On the right of a blast cabinet's hopper, a plate must guide grit down and hold the work floor's end, with up to 80 kg near it. Take x and y from the cabinet's middle, y to the rear, and z from the ground. The plate leans 22.5° from upright, from z 318 to z 888, where it meets the side wall's inner face at x 608.5; M6 screws join them at z 905, y 0, ±160 and ±283. The floor bears at z 920, 4.5 mm inside that face.

In front it meets a 1.5 mm plate, whose outer face slopes down and back at 50° from level, from y −298.5 at z 888, with M6 screws every 112 mm from z 360 to 808. Behind is a flat wall at y 298.5, with screws at z 350, 500, 657 and 808. Both rows lie 16 mm outside this plate. A pan is screwed on at y 240, z 331, and a chute at y −40 and 120, z 665. Nothing may reach past x 608 below the wall, where the cabinet's legs stand from x 610 outward. Yearly need: 3,000.

The seams have to be screwed from outside the grit, so the plate carries its own flanges, turned outward. It is 1.5 mm DC01, laser-cut, folded and powder coated.

The rear flange folds 90°. The front one folds 104°, because two planes that lean in different directions meet at that angle. Both are 26 mm wide, enough for screws 16 mm out, and run from the bottom edge up to the waist. There I trim them at x 608, so they taper out under the wall instead of fouling the legs.

At the top the plate folds 22.5° to stand upright against the side wall, then turns inward as a 20 mm ledge. The ledge falls 8°, which keeps the floor's load 4.5 mm from the wall and the bending in the fold small. Ledge and screw seats are masked from the powder.

CAD program (CadQuery, mm):

```python
"""Hopper side right. Its flanges lap the seams from the bottom edge right up to the waist, where they taper out under the side wall.
The part's origin lies on its outer face, at the cabinet's x 608.5, y 0, z 888; its x runs to the rear, y up the slope and z outward."""

from math import acos, cos, degrees, radians, sin, tan
import cadquery as cq

WIDTH, DEPTH = 1220, 600
SIDE_X, WALL_Y = WIDTH / 2, DEPTH / 2
WAIST_Z = 888
SHEET = 1.5  # inside bend radii are one thickness throughout
WAIST_BOLT_Z, BOLT_INSET = 905, 17
M6_HOLE = 6.6
PAN_Z, LEDGE_Z = 318, 920
LEDGE, LEDGE_FALL, LEDGE_SEAT = 20, 8, 4.5  # the ledges fall inward, so that the floor bears close to the wall
HOPPER_SLOPE, HOPPER_LEAN = 50, 22.5  # front plate from level, side plates from upright
HOPPER_FLANGE = 26
HOPPER_BOLT_OUT = 16
HOPPER_BOLT_Z, HOPPER_REAR_BOLT_Z = [360 + 112 * k for k in range(5)], (350, 500)
PAN_BOLT_UP = 13
DRAIN_Y = 240
CHUTE_BOLT_Z, CHUTE_BOLT_Y = 665, (-40, 120)
LEG_SHEET = 2
LEG_BOLTS = (BOLT_INSET + LEG_SHEET, 142)  # from the leg's corner
LEG_SLOT_Z = 808
BRACE_Z = 657


def sind(angle):
    return sin(radians(angle))


def cosd(angle):
    return cos(radians(angle))


def tand(angle):
    return tan(radians(angle))


def contour(workplane, corners):
    """A closed wire through corners (x, y, radius), the first of them sharp."""
    points, at = [cq.Vector(x, y) for x, y, _ in corners], None
    for k, point in enumerate(points):
        radius, start, end = corners[k][2], point, point
        if radius:
            back, on = (points[k - 1] - point).normalized(), (points[(k + 1) % len(points)] - point).normalized()
            half = back.getAngle(on) / 2
            start, end = point + back * (radius / tan(half)), point + on * (radius / tan(half))
            crown = point + (back + on).normalized() * (radius / sin(half) - radius)
        if at is None:
            workplane = workplane.moveTo(start.x, start.y)
        elif (start - at).Length > 1e-5:
            workplane = workplane.lineTo(start.x, start.y)
        if radius:
            workplane = workplane.threePointArc((crown.x, crown.y), (end.x, end.y))
        at = end
    return workplane.close()


def inset(corners, amounts):
    """A counter-clockwise outline with its edges moved inward, each by its own amount."""
    points, moved = [cq.Vector(*c) for c in corners], []
    for k, point in enumerate(points):
        a, b = (point - points[k - 1]).normalized(), (points[(k + 1) % len(points)] - point).normalized()
        point = point + (b * amounts[k - 1] - a * amounts[k]) * (1 / a.cross(b).z)
        moved.append((point.x, point.y))
    return moved


def strip(path, sheet):
    """The section of a folded sheet that lies on the left of a path."""
    points = [cq.Vector(*point) for point in path]
    runs = [(b - a).normalized() for a, b in zip(points, points[1:])]
    near, far = [], []
    for point, a, b in zip(points, [runs[0], *runs], [*runs, runs[-1]]):
        turn, other = a.cross(b).z, point + cq.Vector(-a.y - b.y, a.x + b.x) * (sheet / (1 + a.dot(b)))
        radii = (0, 0) if abs(turn) < 1e-6 else (2 * sheet, sheet) if turn > 0 else (sheet, 2 * sheet)
        near.append((point.x, point.y, radii[0]))
        far.append((other.x, other.y, radii[1]))
    return near + far[::-1]


def setback(angle, sheet):
    return (2 if angle > 0 else 1) * sheet * tand(abs(angle) / 2)


def panel(corners, sheet, flanges):
    """A sheet under z = 0 with edge flanges: {edge: ([(angle, length), ...], trim at its start, trim at its end)}. A positive angle folds down."""
    backs = [setback(flanges[k][0][0][0], sheet) if k in flanges else 0 for k in range(len(corners))]
    base = inset(corners, backs)
    body = cq.Workplane("XY").polyline(base).close().extrude(-sheet)
    for k, (legs, trim_start, trim_end) in flanges.items():
        a, b = cq.Vector(*base[k]), cq.Vector(*base[(k + 1) % len(base)])
        along = (b - a).normalized()
        path, heading = [(0, 0), (backs[k], 0)], 0
        for angle, length in legs:
            heading += angle
            path.append((path[-1][0] + length * cosd(heading), path[-1][1] + length * sind(heading)))
        section = cq.Workplane(cq.Plane(origin=a + along * trim_start, xDir=along.cross(cq.Vector(0, 0, 1)), normal=along))
        body = body.union(contour(section, strip(path, sheet)).extrude((b - a).Length - trim_start - trim_end))
    return body


INNER_X, INNER_Y = SIDE_X - SHEET, WALL_Y - SHEET


def hopper_x(z):
    """The hopper's side at a height."""
    return INNER_X - (WAIST_Z - z) * tand(HOPPER_LEAN)


def hopper_y(z, inside=0):
    """The hopper's front at a height, so far inside its outer face."""
    return -INNER_Y + (WAIST_Z - z) / tand(HOPPER_SLOPE) + inside / sind(HOPPER_SLOPE)


def on_hopper_front(x, z):
    return x, (z - WAIST_Z) / sind(HOPPER_SLOPE)


def on_hopper_side(y, z):
    return y, (z - WAIST_Z) / cosd(HOPPER_LEAN)


HOPPER_LIP, LEDGE_FOLD, PANEL_HALF = LEDGE_Z - WAIST_Z + LEDGE_SEAT * tand(LEDGE_FALL), (90 + LEDGE_FALL, LEDGE), SIDE_X - LEG_SHEET
HOPPER_FRONT = cq.Plane(origin=(0, -INNER_Y, WAIST_Z), xDir=(1, 0, 0), normal=(0, -sind(HOPPER_SLOPE), -cosd(HOPPER_SLOPE)))
HOPPER_SIDE = cq.Plane(origin=(INNER_X, 0, WAIST_Z), xDir=(0, 1, 0), normal=(cosd(HOPPER_LEAN), 0, -sind(HOPPER_LEAN)))
LEG_Y = WALL_Y + LEG_SHEET

rear_y = INNER_Y - SHEET
corners = [on_hopper_side(y, z) for y, z in ((hopper_y(PAN_Z, 2 * SHEET), PAN_Z), (rear_y, PAN_Z), (rear_y, WAIST_Z), (hopper_y(WAIST_Z, 2 * SHEET), WAIST_Z))]
front_fold = degrees(acos(-sind(HOPPER_LEAN) * cosd(HOPPER_SLOPE)))
plate = panel(corners, SHEET, {1: ([(-90, HOPPER_FLANGE)], 1, 8), 2: ([(HOPPER_LEAN, HOPPER_LIP), LEDGE_FOLD], 1, 1), 3: ([(-front_fold, HOPPER_FLANGE)], 10, 5)})

# The flanges are trimmed and the holes made where the plate stands in the product
place = cq.Location(HOPPER_SIDE)
plate = cq.Workplane(obj=plate.val().moved(place))

# Feet of the rear and front flanges, level with the pan
rear_foot = cq.Workplane("XY", origin=(0, WALL_Y - 2 * SHEET, PAN_Z - HOPPER_FLANGE)).box(
    WIDTH, 2 * SHEET, HOPPER_FLANGE, centered=(True, False, False)
)
front_foot = (
    cq.Workplane(HOPPER_FRONT)
    .center(*on_hopper_front(0, PAN_Z))
    .center(0, -HOPPER_FLANGE / 2)
    .rect(WIDTH, HOPPER_FLANGE)
    .extrude(-2 * SHEET)
)
# Flange tips past x 608, under the side wall
tips = cq.Workplane("XY", origin=(PANEL_HALF, 0, PAN_Z)).box(
    2 * HOPPER_FLANGE, DEPTH, WAIST_Z - 2 * SHEET - PAN_Z, centered=(False, True, False)
)
plate = plate.cut(rear_foot).cut(front_foot).cut(tips)

# Bolt holes
front_holes = (
    cq.Workplane(HOPPER_FRONT)
    .pushPoints([on_hopper_front(hopper_x(z) + HOPPER_BOLT_OUT, z) for z in HOPPER_BOLT_Z])
    .circle(M6_HOLE / 2)
    .extrude(-3 * SHEET)
)
rear_holes = (
    cq.Workplane("XZ", origin=(0, WALL_Y, 0))
    .pushPoints([(hopper_x(z) + HOPPER_BOLT_OUT, z) for z in (*HOPPER_REAR_BOLT_Z, BRACE_Z, LEG_SLOT_Z)])
    .circle(M6_HOLE / 2)
    .extrude(3 * SHEET)
)
side_holes = (
    cq.Workplane(HOPPER_SIDE)
    .pushPoints([on_hopper_side(DRAIN_Y, PAN_Z + PAN_BOLT_UP), *[on_hopper_side(y, CHUTE_BOLT_Z) for y in CHUTE_BOLT_Y]])
    .circle(M6_HOLE / 2)
    .extrude(-2 * SHEET)
)
waist_holes = (
    cq.Workplane("YZ", origin=(SIDE_X, 0, 0))
    .pushPoints([(0, WAIST_BOLT_Z), *[(end * (LEG_Y - at), WAIST_BOLT_Z) for end in (-1, 1) for at in LEG_BOLTS]])
    .circle(M6_HOLE / 2)
    .extrude(-3 * SHEET)
)
plate = plate.cut(front_holes).cut(rear_holes).cut(side_holes).cut(waist_holes)

result = cq.Workplane(obj=plate.val().moved(place.inverse))
```
